Water admitted by a rotating valve must spin a small turbine one way or the other to steer a pool cleaner, with one direction favoured so that headings do not repeat, and this piece joins the two. Heights run up from the valve's face, which is 44 mm across, presses up from below with about 3 N and has one 32° notch beyond 6.5 mm radius; on the same axis the turbine has a 4.3 mm bore, its hub ending at 4 mm, a disc 48 mm across with its underside at 12 mm, and vanes from 3.5 to 14.5 mm high between radii of 24 and 29.5 mm. The deck above is at 16.5 mm, with screw bosses 42 mm either side that end at 2.5 mm, and the spent water leaves through a wall 30.4 mm toward the nose; 8 kPa must yield 0.003 N m each way, for 100,000 cleaners a year.

The floor serves both neighbours: the valve seals on its underside and the turbine stands on top. It is 2.5 mm thick, which meets the bosses, and two ears take the screws.

Two ports lie opposite each other between radii of 7.5 and 20.5 mm, within the valve's edge. One is 36° wide and the other 28°, so one turn is longer. Over each port a walled channel leads the water round and out along the rim, and the two are mirror images, so they drive the vanes opposite ways. At a lever of 17 mm, 0.003 N m needs only 0.18 N. The channel walls end 0.5 mm under the turbine's disc, which roofs them.

The outer wall is a horseshoe, 4 mm clear of the vanes and open toward the nose, where the spent water drains. A 4 mm pin and a small pad carry the turbine. It is all one ABS moulding, parted at the floor.

CAD program (CadQuery, mm):

```python
"""Steering case."""

import math
import cadquery as cq

WALL = 3.5
THIN = 2.5
DRAFT, FINE = 1, 0.6  # degrees: walls; ribs and bores
CLEAR_D = 4.6
SPLIT_Z = 92
DECK_Z = 112
CHAMBER_Y = (-76, 22)
GEARBOX_AT = (0, 56)
STEER_D = 59
STEER_DISC_Z = 12
STEER_SCREW_AT = (42, 56)
PORT_R, PORT_ANGLES, STEER_GAP = (7.5, 20.5), (36, 28), 4  # left and right port; the gap lets the spent water round the vanes
LANE, LANE_ANGLE, LANE_WALL = (13, 21), 35, 1.5  # the channel's sides, from the spindle; where it leaves the port


def polar(r, degrees):
    return r * math.cos(math.radians(degrees)), r * math.sin(math.radians(degrees))


def level(z):
    return cq.Workplane("XY", origin=(0, 0, z))


def oblong(plane, xs, ys):
    return plane.moveTo(sum(xs) / 2, sum(ys) / 2).rect(xs[1] - xs[0], ys[1] - ys[0])


def sector(z, radii, middle, angle):
    """A piece of a ring, this many degrees wide about its middle."""
    inner, outer = ([polar(r, middle + k * angle / 2) for k in (-1, 0, 1)] for r in radii)
    return (
        level(z)
        .moveTo(*outer[0])
        .threePointArc(outer[1], outer[2])
        .lineTo(*inner[2])
        .threePointArc(inner[1], inner[0])
        .close()
    )


def horseshoe(z, radius):
    return level(z).moveTo(0, -radius).slot2D(4 * radius, 2 * radius, 90)


def lane(z, sides, ends):
    return oblong(level(z).transformed(rotate=(0, 0, LANE_ANGLE)), sides, ends)


r, height, front = STEER_D / 2 + STEER_GAP, DECK_Z - WALL - SPLIT_Z, CHAMBER_Y[1] + WALL + 0.1 - GEARBOX_AT[1]
inner, outer, back = PORT_R[0] - 0.5, LANE[1], max(PORT_ANGLES) / 2 + 1
top_z = STEER_DISC_Z - 0.5
depth = top_z - THIN

channel = (
    sector(THIN, (inner - LANE_WALL, outer + LANE_WALL), (LANE_ANGLE - back - 11) / 2, LANE_ANGLE + back + 11)
    .extrude(depth, taper=FINE)
    .union(lane(THIN, (outer - 1, outer + LANE_WALL - 0.1), (-1, 4)).extrude(depth, taper=FINE))
    .union(lane(THIN, (LANE[0] - LANE_WALL, LANE[0] + 1), (-1, 17)).extrude(depth, taper=FINE))
    .cut(sector(top_z, (inner, outer), 0, 2 * back).extrude(-depth, taper=FINE))
    .cut(sector(top_z, LANE, LANE_ANGLE / 2, LANE_ANGLE - 2).extrude(-depth, taper=FINE))
    .cut(lane(top_z, (LANE[0], outer - 0.15), (-2, 19)).extrude(-depth, taper=FINE))
)

ears = (
    level(0)
    .pushPoints([(STEER_SCREW_AT[0] - 4, 0), (4 - STEER_SCREW_AT[0], 0)])
    .slot2D(19, 11)
    .extrude(THIN, taper=DRAFT)
)
screw_holes = (
    level(0)
    .pushPoints([(STEER_SCREW_AT[0], 0), (-STEER_SCREW_AT[0], 0)])
    .circle(CLEAR_D / 2)
    .extrude(THIN)
)

case = (
    horseshoe(0, r + THIN)
    .extrude(height, taper=FINE)
    .cut(horseshoe(height, r).extrude(THIN - height, taper=FINE))
    .cut(oblong(level(height + 1), (-50, 50), (front - 90, front)).extrude(-height - 2, taper=FINE))
    .union(ears)
    .union(channel)  # each aims its port's water along the rim, one each way round
    .union(channel.mirror("YZ"))
    .union(level(THIN).circle(8 / 2).extrude(1.4, taper=FINE))
    .union(level(THIN).circle(4 / 2).extrude(STEER_DISC_Z + 3 - THIN, taper=FINE))
    .cut(sector(0, PORT_R, 0, PORT_ANGLES[0]).extrude(THIN))
    .cut(sector(0, PORT_R, 180, PORT_ANGLES[1]).extrude(THIN))
    .cut(screw_holes)
)

result = case
```
